This is the floor of a small quadcopter frame, which carries everything else. Measured from the aircraft's centre, x forward, M3 screws pass up through it at (68, ±15.5), (−86, ±9.5), (±35, ±10) and (±26, ±18.7) mm. Circuit boards mount on 30.5 mm M3 and 20 mm M2 squares, centred at x = 0 and again at x = −61. Two upright camera plates, 2.5 mm thick, each drop a tab 5 mm long and 2.2 mm deep into it at (75.5, ±10.9), and nose knocks push on those tabs.

Four arms lie on top at 60° to the long axis. In flight each presses down with about 55 N near the centre line. Propeller discs of 127 mm turn about (±71, ±87.3). Between the arms and the skids and screw heads below, 2.5 mm of height is free. We need 10,000 a year, light and electrically insulating.

Insulation and low mass point to phenolic laminate, routed from 2.5 mm sheet, which takes up all of the free height. The outline is 174 mm long. It widens to 48 mm where the arms bear and narrows to about 23 mm between the rear bay's screw holes to save weight. Windows lighten the areas between the screw holes.

M3 holes are 3.2 mm and M2 holes 2.1 mm. The camera seats are slots of 5.1 × 2.8 mm, so a tab has 0.05 mm of play at each end. A router can't cut square corners, so each slot has round reliefs. They lie in the long sides, which leaves the whole of each end wall flat to take a nose knock. A 0.3 mm chamfer on top leads the tabs in.

The weak spot is the rearmost pair of 30.5 mm pattern holes, with about 1 mm of wall to the outline.

The part in CadQuery (millimetres):

```python
"""Bottom plate."""

import math

import cadquery as cq

PLATE = 2.5
M3_CLEAR = 3.2
M2_CLEAR = 2.1
TAIL_POST = (-86, 9.5)
ARM_POST = (35, 10)
NOSE_POST = (68, 15.5)
ARM_NUT = (26, 18.7)
STACK_LARGE = 30.5  # standard flight controller pattern, M3
STACK_SMALL = 20  # standard mini stack pattern, M2
REAR_STACK_X = -61
TAIL_END = [(-88.4, 0, 8), (-89.3, 4.5, 2), (-92.6, 7, 1), (-90, 12.3, 1.5)]
BOTTOM_HALF = [*TAIL_END, (-82.6, 13.8, 1), (-80.6, 16.6, 2), (-75.6, 18.4, 1.5), (-69.2, 11.2, 2), (-54.3, 11.8, 2), (-48, 18.2, 2),
               (-35, 18.2, 3), (-27.3, 24.5, 2), (-18.3, 18.9, 3), (-13, 18.9, 3), (-10.5, 17.6, 3), (10.5, 17.6, 3), (13, 18.9, 3),
               (18.3, 18.9, 3), (27.3, 24.5, 2), (38, 16.6, 3), (62.6, 15.5, 1.5), (66, 19.2, 2), (75, 17.6, 12), (81.5, 12.5, 3),
               (81.5, 8, 2), (79, 4.5, 4), (79, 0, 0)]
BOTTOM_MIDDLE_WINDOWS = [[(-84.2, 0, 1.5), (-81.4, 5.3, 1.5), (-71.5, 5.3, 1.5), (-69, 0, 1.5)],
                         [(-7.9, 0, 1.5), (-6, 3.1, 1.5), (6, 3.1, 1.5), (7.9, 0, 1.5)]]
BOTTOM_SIDE_WINDOWS = [[(-69.2, 5.7, 1), (-60.2, 6.4, 1.2), (-58.3, 1.6, 1), (-67.3, 1.8, 1)],
                       [(-57.8, 6.8, 1), (-42.7, 4.9, 1), (-41.1, 1.2, 1), (-56, 1.7, 1)],
                       [(49.3, 11.1, 1.2), (60, 10.4, 1.2), (65.7, 1.8, 1), (55, 2, 1.2)],
                       [(67.2, 8.7, 1), (75.8, 6.3, 1), (77.3, 1.3, 1), (69, 1.3, 1)]]
STACK_WINDOW = [(9.4, 5, 1), (12, 1.6, 1.2), (23.2, 3.5, 1), (19.2, 10, 1.2)]
BOTTOM_SLOTS = [((-3.2, 6.3), (3.2, 6.3), 2.1), ((44.7, 7.5), (48.3, 2.5), 2.6)]  # from, to, width
CAMERA_BAY = 19.3  # for the standard 19 mm micro camera; its screws draw the plates in by the tabs' play
CAMERA_PLATE_Y = (CAMERA_BAY + PLATE) / 2
TAB_END_PLAY, TAB_SIDE_PLAY, TAB_LEAD = 0.05, 0.15, 0.3
FOOT_TAB_X = 75.5
FOOT_TAB_LONG = 5
RELIEF = 1.6  # lets a square tab seat in a routed corner


def flipped(corners, x=1, y=1):
    return [(x * c[0], y * c[1], *c[2:]) for c in corners]


def whole(half):
    """A half outline with its mirror image; points on the axis without a radius lie on a straight edge."""
    return [c for c in half if c[1] or c[2]] + flipped([c for c in half[::-1] if c[1]], y=-1)


def pair(place):
    return [place, (place[0], -place[1])]


def four(place):
    return pair(place) + flipped(pair(place), x=-1)


def profile(corners):
    """A closed outline from corners (x, y, radius)."""
    arcs = []
    for before, (x, y, radius), after in zip(corners[-1:] + corners[:-1], corners, corners[1:] + corners[:1]):
        corner = cq.Vector(x, y)
        back = (cq.Vector(*before[:2]) - corner).normalized()
        ahead = (cq.Vector(*after[:2]) - corner).normalized()
        half_angle = back.getAngle(ahead) / 2
        reach = radius / math.tan(half_angle)
        middle = corner + (back + ahead).normalized() * (radius / math.sin(half_angle) - radius)
        arcs.append((corner + back * reach, middle, corner + ahead * reach))
    outline = cq.Workplane("XY").moveTo(arcs[-1][2].x, arcs[-1][2].y)
    for start, middle, end in arcs:
        outline = outline.lineTo(start.x, start.y).threePointArc((middle.x, middle.y), (end.x, end.y))
    return outline.close()


def tab_seat(long):
    """The slot for a camera plate's tab. Its corner reliefs lie in the sides, so that the whole of each end wall takes a knock on the nose."""
    x, y = long / 2 + TAB_END_PLAY, PLATE / 2 + TAB_SIDE_PLAY
    r = RELIEF / 2
    return (
        cq.Workplane("XY")
        .moveTo(x, -y)
        .lineTo(x, y)
        .threePointArc((x - r, y + r), (x - RELIEF, y))
        .lineTo(RELIEF - x, y)
        .threePointArc((r - x, y + r), (-x, y))
        .lineTo(-x, -y)
        .threePointArc((r - x, -y - r), (RELIEF - x, -y))
        .lineTo(x - RELIEF, -y)
        .threePointArc((x - r, -y - r), (x, -y))
        .close()
    )


def seat_mouth(x, y):
    """Selects the rim of the tab seat at x, y."""
    return cq.selectors.BoxSelector((x - 3, y - 2.5, 0), (x + 3, y + 2.5, PLATE + 1))


LONG_POSTS = pair(NOSE_POST) + pair(TAIL_POST)
SHORT_POSTS = four(ARM_POST)
ARM_NUTS = four(ARM_NUT)

plate = profile(whole(BOTTOM_HALF)).extrude(PLATE)

for window in BOTTOM_MIDDLE_WINDOWS:
    plate = plate.cut(profile(whole(window)).extrude(PLATE))
for side in (1, -1):
    for window in BOTTOM_SIDE_WINDOWS + [STACK_WINDOW, flipped(STACK_WINDOW, x=-1)]:
        plate = plate.cut(profile(flipped(window, y=side)).extrude(PLATE))
    for *ends, width in BOTTOM_SLOTS:
        (ax, ay), (bx, by) = flipped(ends, y=side)
        slot = (
            cq.Workplane("XY")
            .center((ax + bx) / 2, (ay + by) / 2)
            .slot2D(math.hypot(bx - ax, by - ay) + width, width, math.degrees(math.atan2(by - ay, bx - ax)))
            .extrude(PLATE)
        )
        plate = plate.cut(slot)

seat = tab_seat(FOOT_TAB_LONG).extrude(PLATE)
for x, y in pair((FOOT_TAB_X, CAMERA_PLATE_Y)):
    plate = plate.cut(seat.translate((x, y, 0)))
    plate = plate.faces(">Z").edges(seat_mouth(x, y)).chamfer(TAB_LEAD)

plate = (
    plate.faces(">Z").workplane(origin=(0, 0, PLATE))
    .pushPoints(LONG_POSTS + SHORT_POSTS + ARM_NUTS)
    .hole(M3_CLEAR)
)
for x in (0, REAR_STACK_X):
    for spacing, clear in ((STACK_LARGE, M3_CLEAR), (STACK_SMALL, M2_CLEAR)):
        plate = (
            plate.faces(">Z").workplane(origin=(x, 0, PLATE))
            .rarray(spacing, spacing, 2, 2)
            .hole(clear)
        )

result = plate
```
